A long drive shaft runs along the base beam of a sealing machine, and its left end needs a bearing support that stands on the beam. 300 a year.

The datum is the shaft's shoulder, where it steps down from 15.9 to 12 mm. A 12 x 28 x 8 mm ball bearing lies directly left of it, with a circlip on the shaft at its left face, and this bearing locates the shaft both ways. The axis is 49.9 mm above the beam. The beam has two M6 threads 23.2 mm to the right of the shoulder, 17 mm before and behind the axis.

Left of the stand the shaft carries a sprocket, whose chain runs forward, nearly level. It has to be tightened by moving this end of the shaft 2 mm either way. The bearing takes up to 460 N in that direction.

A sheet cover leaves 30.4 mm in front of the axis, 56 mm behind it and 95 mm above the beam. It keeps most of the lint out.

An upright on a foot is what rolled angle already is, so I saw a 54 mm length of 76.2 x 50.8 x 12.7 mm angle in S235 and mill only the seat and two slots. Nothing is welded, so nothing warps the seat. The stand is blackened.

The 12.7 mm wall just holds the bearing: 1.9 mm of lead-in, a 1.3 mm circlip groove, the 8 mm seat and a 1.5 mm lip. Circlip and lip fix the bearing both ways, and with it the shaft. The upright rises 11.6 mm above the circlip groove.

The foot points right, under the thick part of the shaft and away from the chain. Its slots are 6.6 mm wide and 4 mm longer than that, along the chain's pull, which gives 2 mm each way. Moved fully forward, the stand still clears the cover by 1.4 mm.

The pull tips the stand about its front edge. If one rear screw took it all, it would see 460 N x 50 / 44 = 520 N, little for an M6.

The part in FreeCAD (millimetres):

```python
"""Shaft stand. The origin is on the beam under the shaft's axis, 3.2 to the right of the shoulder; x points right, y to the rear, z up."""

import math
import FreeCAD as App
import Part
from FreeCAD import Vector

X, Y, Z = Vector(1, 0, 0), Vector(0, 1, 0), Vector(0, 0, 1)

HALF = 12.7
BEARINGS = {"6001": (12, 28, 8, 17.1), "6801": (12, 21, 5, 14.9)}  # bore, outside, width, over the inner ring
SEAT_6001 = 27.99
BORE_GROOVE = (29.4, 1.3)
BEARING_IN = 3.2
TUBE_H = 69.85
FRONT = -30
BASE_Z = 103
MID = FRONT + TUBE_H / 2
DECK = BASE_Z + TUBE_H
CHAIN_PITCH, TEETH = 6.35, 15
SHORT_LINKS, POST_LINKS = 48, 192
SHORT_RUN, POST_RUN = [(links - TEETH) / 2 * CHAIN_PITCH for links in (SHORT_LINKS, POST_LINKS)]
POST_Y = -99
KNEE_Z = 798
STAND_W = 54
POST_SHAFT_Z = KNEE_Z - POST_RUN
BASE_SHAFT_Z = POST_SHAFT_Z - math.sqrt(SHORT_RUN**2 - (MID - POST_Y) ** 2)
STAND_ANGLE = (50.8, 76.2, HALF)
STAND_HOLES = [(20, y) for y in (-17, 17)]


def slot(x, y, d, along_v):
    """A face in XY, rounded at both ends and long in y."""
    r, h = d / 2, along_v / 2
    a, b = Vector(x + r, y - h, 0), Vector(x + r, y + h, 0)
    c, e = Vector(x - r, y + h, 0), Vector(x - r, y - h, 0)
    edges = [
        Part.LineSegment(a, b).toShape(),
        Part.Arc(b, Vector(x, y + h + r, 0), c).toShape(),
        Part.LineSegment(c, e).toShape(),
        Part.Arc(e, Vector(x, y - h - r, 0), a).toShape(),
    ]
    return Part.Face(Part.Wire(edges))


def angle_section(wide, high, wall):
    """A face in XZ."""
    corners = [(0, 0), (wide, 0), (wide, wall), (wall, wall), (wall, high), (0, high), (0, 0)]
    return Part.Face(Part.makePolygon([Vector(x, 0, z) for x, z in corners]))


def clipped_seat(mouth):
    """Housing seat 6001 in a half-inch wall, between a lip and the groove of a circlip; runs along -X from its mouth."""
    groove_d, groove_w = BORE_GROOVE
    lip = BEARING_IN + BEARINGS["6001"][2]
    steps = [(SEAT_6001, 0, BEARING_IN - groove_w), (groove_d, BEARING_IN - groove_w, BEARING_IN), (SEAT_6001, BEARING_IN, lip), (25, lip, HALF)]
    corners = [(0, 0), *[(d / 2, depth) for d, start, end in steps for depth in (start, end)], (0, HALF), (0, 0)]
    profile = Part.Face(Part.makePolygon([mouth + Vector(-depth, 0, r) for r, depth in corners]))
    return profile.revolve(mouth, X, 360)


piece = angle_section(*STAND_ANGLE).translated(Vector(-HALF, -STAND_W / 2, 0)).extrude(Y * STAND_W)
piece = piece.cut(clipped_seat(Vector(0, 0, BASE_SHAFT_Z - DECK)))
for x, y in STAND_HOLES:
    piece = piece.cut(slot(x, y, 6.6, along_v=4).extrude(Z * HALF))  # take-up of the cross chain

result = piece
Part.show(result)
```
